Each machine has two of these legs, so 50 are needed a year. A leg carries a castor and slides out of a hollow cross member to widen the stance. Distances are from the cross member's middle.

- The cross member has a 26 mm square bore that ends at 165 mm.
- The castor's upright M10 × 40 stem stands at 290 mm when parked and 380 mm at work, with 12 mm of travel to spare inward.
- A spacer 16 mm in diameter and 20.7 mm long goes round the stem inside the leg, and keeps the stem's nut from crushing the tube.
- The wheel trails its stem by up to 30 mm and may carry 590 N.
- An M4 stop screw enters at 110 mm, at mid-height of the front face. It must end the outward travel, so that the leg can't be pulled out.
- The opposite leg comes to within 6 mm of the middle.
- Wet floors.

Square tube keeps the castor from turning in the bore, so I use S235, 25 × 25 × 2 mm, sawn to 335 mm and zinc-plated. Parked, its inner end stops 6 mm short of the middle.

The worst section is at the bore's mouth with the leg right out: 590 × (410 − 165) = 145 N m, about 117 MPa against a yield of 235.

A milled slot of 106 × 6 mm lets the 4 mm stop screw travel 102 mm. With the leg out, this slot lies right at the mouth. It is in a side wall at mid-height, near the neutral axis, so it costs almost no bending strength. In the top or bottom wall it would cut the most stressed metal.

The stem passes a 10.5 mm hole through top and bottom walls, 51 mm from the outer end.

The part in CadQuery (millimetres):

```python
"""Foot leg. z runs from its outer end toward the cross member's middle; on the machine x is vertical and +y is the front."""

import cadquery as cq

TUBE_M = 25
TUBE_WALL, TUBE_R = 2, 3
CASTOR_Y = 290
FOOT_END_Y = 341
FOOT_LEG_L = 335
LEG_IN, LEG_OUT = 2 * (FOOT_END_Y - FOOT_LEG_L), 90  # until the legs meet, and out to their stop screws
LEG_STOP_Y, LEG_STOP_D, LEG_SLOT_W = 110, 4, 6
CLEAR = {3: 3.4, 4: 4.5, 5: 5.5, 6: 6.6, 8: 8.5, 10: 10.5, 16: 16.2}


def square_tube(size, length, wall=TUBE_WALL):
    inside = size - 2 * wall
    bore = cq.Workplane("XY").rect(inside, inside).extrude(length).edges("|Z").fillet(TUBE_R - wall)
    return cq.Workplane("XY").rect(size, size).extrude(length).edges("|Z").fillet(TUBE_R).cut(bore)


def cross_hole(size, z, d):
    """A hole along x through both walls of a tube, or through a shaft."""
    return cq.Workplane("YZ", origin=(0, 0, z)).circle(d / 2).extrude(size / 2, both=True)


LEG_SLOT_Z, LEG_SLOT_L = FOOT_END_Y - LEG_STOP_Y + (LEG_OUT - LEG_IN) / 2, LEG_IN + LEG_OUT + LEG_STOP_D

slot = (
    cq.Workplane("XZ", origin=(0, TUBE_M / 2, LEG_SLOT_Z))
    .slot2D(LEG_SLOT_L, LEG_SLOT_W, 90)
    .extrude(TUBE_WALL)
)

leg = (
    square_tube(TUBE_M, FOOT_LEG_L)
    .cut(cross_hole(TUBE_M, FOOT_END_Y - CASTOR_Y, CLEAR[10]))
    .cut(slot)
)

result = leg
```
